- Turns a robot's tool flange from a right-angle gear inside the wrist.
- Datum: the point where the two gear axes cross; distances run along this shaft.
- Driving gear: 14 straight bevel teeth, module 3, 10 mm face, at 90°, for a ratio of 1:1.
- Two angular contact bearings, 25 x 52 x 15, stand back to back from 27 to 57 mm. A shim of about 0.5 mm behind them sets the gear mesh.
- The tool flange has a 20 mm bore from 57 to 74 mm, with a 4 mm keyway. It must be drawn tight against the inner rings, from its open front.
- 36 N m peak, reversing; 12 kg carried 165 mm from the datum; up to 500°/s, in oil.
- 200 a year.

A separate gear on a shaft would need a key and a nut where there is hardly 27 mm behind the bearings. So gear and shaft are one piece of 16MnCr5: turned, with 14 teeth milled to match the mate, then case-hardened except at the thread. After hardening, the journal and the 20 mm seat are ground and the teeth are lapped with the mate.

At 36 N m the teeth carry 36 / 0.0175 = 2.1 kN at mid-face, roughly 260 MPa at the root, which a hardened case and tough core can take. The payload adds 118 N × 0.108 m = 12.7 N m of bending at the step to 20 mm, only 16 MPa at rest.

Behind the teeth a 32 mm collar ends at 26.5 mm and backs the shim. The 25 mm journal stops at 56.5 mm, half a millimetre inside the bearings, and the shaft's end stops 1 mm inside the flange. So an M6 screw and disc clamp flange, rings and shim as one stack.

The 12 mm key alone would see about 300 MPa at peak. The 20 mm seat is therefore 0.03 mm oversize, and the press fit shares the torque.

CAD program (CadQuery, mm):

```python
"""Flange shaft."""

import math
import cadquery as cq

JOURNAL = 0.011
TIGHT, SHIM = 0.03, 0.5  # over the tool flange's bore, on the diameter; a pack of shim rings, chosen in steps of 0.01 at assembly
MITRE = (3, 14, 14, 10, 0)
STUB_TIP, STUB_ROOT = 0.8, 1.05
BEVEL_BACKLASH = 0.02
FLANGE_BEARING = 27
FLANGE_HUB = 57
FLANGE_KEY = 65
FLANGE_SEAT = 74
PITCH = {3: 0.5, 4: 0.7, 5: 0.8, 6: 1, 8: 1.25, 10: 1.5, 12: 1.75}
KEY_DEPTH = {3: (1.8, 1.4), 4: (2.5, 1.8), 5: (3, 2.3), 8: (4, 3.3)}  # DIN 6885 by the key's width: in the shaft, in the hub; thin hubs and hollow shafts take a narrower key than the table's
CHAMFER = 0.3


def polar(r, angle):
    return r * math.cos(math.radians(angle)), r * math.sin(math.radians(angle))


def half_gap(module, teeth, shift, backlash, r):
    """Half the angle between two 20 degree involute teeth at radius r."""
    pressure = math.radians(20)
    here = math.acos(min(1, module * teeth / 2 * math.cos(pressure) / r))
    tooth = (math.pi / 2 + 2 * shift * math.tan(pressure) - backlash / module) / teeth + math.tan(pressure) - pressure - math.tan(here) + here
    return 180 / teeth - math.degrees(tooth)


def on_cone(gear, height, scale=1):
    """Diameter, and distance from the apex, at so many modules above a bevel gear's shifted pitch cone."""
    module, teeth, mate, _, shift = gear
    cone = math.atan2(teeth, mate)
    return scale * module * (teeth + 2 * (height + shift) * math.cos(cone)), scale * module * (mate / 2 - (height + shift) * math.sin(cone))


def toe(gear):
    return 1 - 2 * gear[3] / gear[0] / math.hypot(gear[1], gear[2])


def bevel_flank(gear, count=9):
    """One flank of the gap on +x, at the heel, from the root to just over the tip. All of it runs to the apex."""
    module, teeth, mate, _, shift = gear
    cone = math.atan2(teeth, mate)
    virtual = teeth / math.cos(cone)
    flank = []
    for k in range(count):
        r = module * (virtual / 2 + shift - STUB_ROOT + (STUB_ROOT + STUB_TIP + 0.25) * k / (count - 1))
        u, v = polar(r, half_gap(module, virtual, shift, BEVEL_BACKLASH / 2, r))
        d, z = on_cone(gear, u / module - virtual / 2 - shift)
        flank.append(cq.Vector(d / 2, v, z))
    return flank


def bevel_ends(gear):
    """Where a gap runs out of the blank at the toe and at the heel, as shares of the cone distance."""
    return toe(gear) - 0.16 - 0.03, 1.03


def bevel_gap(gear):
    """The gap on +x between two straight bevel teeth whose apex is the origin."""
    sections = []
    for scale in bevel_ends(gear):
        a, b = ([cq.Vector(p.x, s * p.y, p.z) * scale for p in bevel_flank(gear)] for s in (1, -1))
        sections.append(cq.Wire.assembleEdges([
            cq.Edge.makeSpline(a),
            cq.Edge.makeLine(a[-1], b[-1]),
            cq.Edge.makeSpline(b[::-1]),
            cq.Edge.makeLine(b[0], a[0]),
        ]))
    return cq.Solid.makeLoft(sections, True)


# Turned blank: bevel gear, collar, bearing journal and flange seat
blank = [on_cone(MITRE, STUB_TIP, toe(MITRE)), on_cone(MITRE, STUB_TIP), on_cone(MITRE, -STUB_ROOT - 0.5)]
profile = [(0, blank[0][1])] + [(d / 2, z) for d, z in blank] + [(16, blank[-1][1])]
for d, end in ((32, FLANGE_BEARING - SHIM), (25 + JOURNAL, FLANGE_HUB - 0.5), (20 + TIGHT, FLANGE_SEAT - 1)):
    if profile[-1][0] != d / 2:
        profile.append((d / 2, profile[-1][1]))
    profile += [(d / 2, end - CHAMFER), (d / 2 - CHAMFER, end)]
profile.append((0, FLANGE_SEAT - 1))
shaft = cq.Workplane("XZ").polyline(profile).close().revolve(360, (0, 0, 0), (0, 1, 0))

# Bevel teeth, the first on +x
gap = bevel_gap(MITRE)
teeth = MITRE[1]
for k in range(teeth):
    turn = (k + 0.5) * 360 / teeth
    shaft = shaft.cut(
        cq.Workplane(obj=gap.rotate(cq.Vector(0, 0, 0), cq.Vector(0, 0, 1), turn)),
        clean=False,
    )

# Keyseat
key_depth = KEY_DEPTH[4][0]
keyseat = (
    cq.Workplane("YZ", origin=(20 / 2 - key_depth, 0, FLANGE_KEY))
    .slot2D(12, 4, 90)
    .extrude(key_depth + 0.5)
)
shaft = shaft.cut(keyseat)

# M6 tapped hole in the end, with the bottom that a drill leaves
size, depth = 6, 15.5
core = size - PITCH[size]
drill = depth + 2 * PITCH[size]
tapped = (
    cq.Workplane("XZ", origin=(0, 0, FLANGE_SEAT - 1))
    .polyline([
        (0, 0),
        (size / 2, 0),
        (size / 2, -depth),
        (core / 2, -depth),
        (core / 2, -drill),
        (0, -drill - core / 2 * math.tan(math.radians(20))),
    ])
    .close()
    .revolve(360, (0, 0, 0), (0, 1, 0))
)
shaft = shaft.cut(tapped)

result = shaft
```
